- Housing of a coupling's hand-held half, between a container plug and a supply tube. Distances run along the axis from the mouth face.
- Plug: 24.6 shank; 20.6 nose, tapering from 28.3 to 18.8 diameter at its stop, 34.
- O-ring 20 x 2.5 centred at 21; retaining ring 26.2 x 1.9 before it.
- Valve: ball of radius 6.36, centred at 39.5, on a 9 mm hole; skirt 16.5, lifting 3.4 rearward.
- Rear cap: M24 x 1.5, flange at 82.5; O-ring 17 x 2 on a 17.1 stem at 65.4.
- Two latch plates, 29 x 4 with ears 31 wide, slide across at 9; the ears return against stops 7 and 10 from the axis. Their buttons, 31 x 13, stop 14.4 from it.
- Tube 8 x 10 at 60°, meeting the axis at 40.5; 7.5° ferrule, M16 x 1 nut.
- 0.3 MPa; 100 N on the plates toward the mouth; acids, 5 to 50 °C.
- Grip within 60 x 45. 5,000 a year.

Acids at 50 °C and a branched, slotted shape point to PFA, injection moulded. Cutting it from billet would turn most of an expensive block to chips.

Two axial cores form the bores, split slides the cross slot, and a loose pin the slanting branch. Mouth, seal bore, nose guide and valve seat are then turned in one chucking, so they share an axis and carry no seam. The cap's thread is turned in a second.

The mouth is 24.8 for the shank and the guide 20.75 for the nose. The O-ring has (24.8 − 20.6)/2 = 2.1 mm, a 16% squeeze. The retaining ring gets a groove 26.3 wide and 2 long.

The latch load goes into the front wall. This is 6.7 mm thick only in a rib about 2 mm wide round the mouth; corings and button pockets leave 2.3 to 2.5 mm elsewhere. Taken as hinged at the side walls, each half carries 50 N, spread over the latch's middle 17.6 mm, across a 31.4 mm span: 50/8 × (2 × 31.4 − 17.6) = 283 N·mm, or about 14 MPa, which is roughly PFA's yield at room temperature. The side walls stiffen its ends and lower this, but by how much is open: load a moulded housing with 100 N at 50 °C before release. Ledges at 7 and 10 mm stop the plates, and their unequal depth keys them. Corings thin the head beside the slot.

The barrel narrows to 24 mm, which leaves about 3.4 mm round the valve chamber and room for fingers behind the head. Pads make the grip 39 mm wide.

The part in build123d (millimetres):

```python
"""Socket body."""

from math import radians, tan
from build123d import *

DRAFT = 0.75
EDGE = 0.3  # broken edges
PLAY = 0.3  # across a running fit
PITCH, RELIEF = 1.5, 0.2  # threads, and how much wider a relief groove is
GLAND = 3.2
CAP_GLAND = 2.8
PLUG_L = 57.7
TIP_D = 18.8
TAPER_Z = 52
BODY_L = 82.5
HEAD_L, HEAD_W, HEAD_H, CROWN = 44, 36, 18, 0.9
LOCK_Z = HEAD_H / 2
OVER_PADS, PAD_L, PAD_H, OVER_RIBS, RIB_R = 39, 14.5, 9, 38.6, 2.5
CONE_D, CONE_Z, WAIST_D, WAIST_Z, WAIST_END = 34, 20, 24, 41, 59
STEP_D, STEP_Z, REAR_D, REAR_Z = 28, 60.5, 32.5, 77
MOUTH_D = 24.8  # guides the plug's shank, and squeezes the main O-ring by 16%
SLEEVE_D = 28.2  # wall round the mouth, between the corings
CATCH_D, CATCH_Z, CATCH_W, SEAL_LEAD = 26.3, 17.4, 2, 0.3  # groove for the backup ring
SEAL_END = CATCH_Z + CATCH_W + GLAND
GUIDE_D, FLOOR_Z = 20.75, 34  # takes the nose and follows its taper
GUIDE = [(MOUTH_D, SEAL_END), (GUIDE_D, SEAL_END), (GUIDE_D, FLOOR_Z - PLUG_L + TAPER_Z + 1), (TIP_D + 2 * PLAY, FLOOR_Z)]
CHAMBER_D = 17.4
CHAMBER_END = 64
CAP_SEAL_D = 20.3
CAP_THREAD, CAP_THREAD_Z = 24, 71.5  # M24 x 1.5
CAP_RELIEF_Z = CAP_THREAD_Z - 2 * PITCH
BRANCH_ANGLE, BRANCH_Z, BRANCH_D, BRANCH_L = 60, 40.5, 14.5, 38
BRANCH_THREAD, BRANCH_PITCH, BRANCH_THREAD_Z = 16, 1, 24  # M16 x 1
TUBE_D, TUBE_BORE, TUBE_STOP = 10, 8, 24  # metric tube 8 x 10
PORT_D = TUBE_D + 0.1
PORT_MOUTH, PORT_ANGLE = 11.6, 7.5
BRANCH = Pos(0, 0, BRANCH_Z) * Rot(0, BRANCH_ANGLE, 0)
PORT_TAPER = 2 * tan(radians(PORT_ANGLE))
SEAT_D, SEAT_LAND = 9, 1
SEAT_CONE_D, SEAT_CONE_Z = 11, 1.6  # a flatter cone behind the edge leads the ball in
VALVE_HEAD = 2.7
BUTTON_W = 31
BUTTON_H = 13
POCKET_Y, LEDGE_Y, KEY_Y, LAND = 14.4, 10, 7, 2.5
PLATE_W = 29
PLATE_T = 4


def draft(length, angle=DRAFT):
    """What the draft adds to a diameter over this length."""
    return 2 * length * tan(radians(angle))


def outline(*points, plane=Plane.XY):
    with BuildSketch(plane) as sketch:
        with BuildLine():
            Polyline(*points, close=True)
        make_face()
    return sketch.sketch


def half_section(*points):
    """Half of a round piece's section, from (diameter, z) points."""
    return outline(*[(d / 2, z) for d, z in points], plane=Plane.XZ)


def seat(bore, face, inward):
    """A valve seat's (diameter, z) points, from its outer face to the valve's bore."""
    points = [(SEAT_D, 0), (SEAT_D, SEAT_LAND), (SEAT_CONE_D, SEAT_CONE_Z), (bore, SEAT_CONE_Z + (bore - SEAT_CONE_D) / 2)]
    return [(d, face + inward * z) for d, z in points]


def lock_room():
    """One side of the head's cross slot: plate slot, a deep and a shallow ledge that key the plate, button pocket, and four corings."""
    width, height, slot = BUTTON_W + PLAY, BUTTON_H + PLAY, PLATE_T + 0.2
    with BuildPart() as room:
        for x, y, w, h in [(0, 0, PLATE_W + PLAY, slot), (-width / 4, KEY_Y, width / 2 - draft(LEDGE_Y - KEY_Y), slot + draft(KEY_Y)),
                           (0, LEDGE_Y, width, slot + draft(LEDGE_Y)), (0, POCKET_Y, width + draft(POCKET_Y - LEDGE_Y), height)]:
            for place in y, HEAD_L / 2:
                with BuildSketch(Plane.XZ.offset(place)), Locations((x, 0)):
                    Rectangle(w + draft(place - y), h + draft(place - y))
            loft()
    with BuildPart() as corings:
        with BuildSketch(Plane.XZ.offset(POCKET_Y)):
            Rectangle(BUTTON_W, BUTTON_H)
            Rectangle(BUTTON_W, PLATE_T + 2 * LAND, mode=Mode.SUBTRACT)
            Rectangle(MOUTH_D / 2, BUTTON_H, mode=Mode.SUBTRACT)
        extrude(amount=-POCKET_Y, taper=DRAFT)
        Cylinder(SLEEVE_D / 2, HEAD_H, mode=Mode.SUBTRACT)
    return room.part + corings.part


def socket_bores():
    """The mouth, ring groove and nose guide; the valve seat, chamber and cap seal; and the branch's passage, tube socket and cone."""
    port, lip, core = PORT_D + draft(BRANCH_L - TUBE_STOP), CATCH_Z + CATCH_W, CAP_THREAD - PITCH + 0.1
    with BuildPart() as front:
        revolve(half_section((0, 0), (MOUTH_D + 2 * EDGE, 0), (MOUTH_D, EDGE), (MOUTH_D, CATCH_Z), (CATCH_D, CATCH_Z), (CATCH_D, lip),
                             (MOUTH_D + SEAL_LEAD, lip), (MOUTH_D, lip + SEAL_LEAD), *GUIDE, (0, FLOOR_Z)))
    with BuildPart() as rear:
        revolve(half_section((0, FLOOR_Z), *seat(CHAMBER_D - draft(CHAMBER_END - FLOOR_Z - VALVE_HEAD), FLOOR_Z, 1),
                             (CHAMBER_D, CHAMBER_END), (CAP_SEAL_D, CHAMBER_END), (CAP_SEAL_D + draft(CAP_GLAND), CHAMBER_END + CAP_GLAND),
                             (core - draft(BODY_L - CAP_RELIEF_Z), CAP_RELIEF_Z), (core, BODY_L), (0, BODY_L)))
    with BuildPart() as branch:
        revolve(half_section((0, 0), (TUBE_BORE - draft(TUBE_STOP), 0), (TUBE_BORE, TUBE_STOP), (PORT_D, TUBE_STOP),
                             (port, BRANCH_L - (PORT_MOUTH - port) / PORT_TAPER), (PORT_MOUTH, BRANCH_L), (0, BRANCH_L)))
    return front.part, rear.part, BRANCH * branch.part


with BuildPart() as branch:
    revolve(half_section((0, 0), (BRANCH_D, 0), (BRANCH_D, BRANCH_THREAD_Z - BRANCH_PITCH), (BRANCH_THREAD, BRANCH_THREAD_Z),
                         (BRANCH_THREAD, BRANCH_L - BRANCH_PITCH / 2), (BRANCH_D, BRANCH_L), (0, BRANCH_L)))
with BuildPart() as body:
    # Head: crowned long sides, each with a rib and a pad, and a drafted back
    with BuildSketch():
        with BuildLine():
            for x, y, crown in (HEAD_W / 2, HEAD_L / 2, CROWN), (-HEAD_W / 2, -HEAD_L / 2, -CROWN):
                ThreePointArc((x, -y), (x + crown, 0), (x, y))
                Line((x, y), (-x, y))
        make_face()
    extrude(amount=HEAD_H + 1)
    y, low = HEAD_L / 2, HEAD_H - draft(HEAD_L / 2) / 2
    extrude(outline((-y, low), (0, HEAD_H), (y, low), (y, CONE_Z), (-y, CONE_Z), plane=Plane.YZ), HEAD_W, both=True, mode=Mode.SUBTRACT)
    chamfer(body.edges().group_by(Axis.Z)[0], EDGE)
    with BuildSketch(Plane.XZ), Locations((0, LOCK_Z)):
        SlotOverall(OVER_RIBS, 2 * RIB_R)
    extrude(amount=HEAD_L / 2, both=True, taper=DRAFT)
    with BuildSketch(Plane.XZ), Locations((0, LOCK_Z)):
        Rectangle(OVER_PADS, PAD_H)
    extrude(amount=PAD_L / 2, both=True, taper=DRAFT)
    # Waisted barrel and branch
    revolve(half_section((0, HEAD_H - 1), (CONE_D, HEAD_H - 1), (CONE_D, CONE_Z), (WAIST_D, WAIST_Z), (WAIST_D, WAIST_END),
                         (STEP_D, STEP_Z), (REAR_D, REAR_Z), (REAR_D, BODY_L - EDGE), (REAR_D - 2 * EDGE, BODY_L), (0, BODY_L)))
    add(BRANCH * branch.part)
    for bore in socket_bores():
        add(bore, mode=Mode.SUBTRACT)
    # The cap's thread and its relief
    revolve(half_section((0, BODY_L), (CAP_THREAD, BODY_L), (CAP_THREAD, CAP_THREAD_Z), (CAP_THREAD + RELIEF, CAP_THREAD_Z),
                         (CAP_THREAD + RELIEF, CAP_RELIEF_Z), (0, CAP_RELIEF_Z)), mode=Mode.SUBTRACT)
    room = lock_room()
    with Locations((0, 0, LOCK_Z)), PolarLocations(0, 2):
        add(room, mode=Mode.SUBTRACT)

result = body.part
```
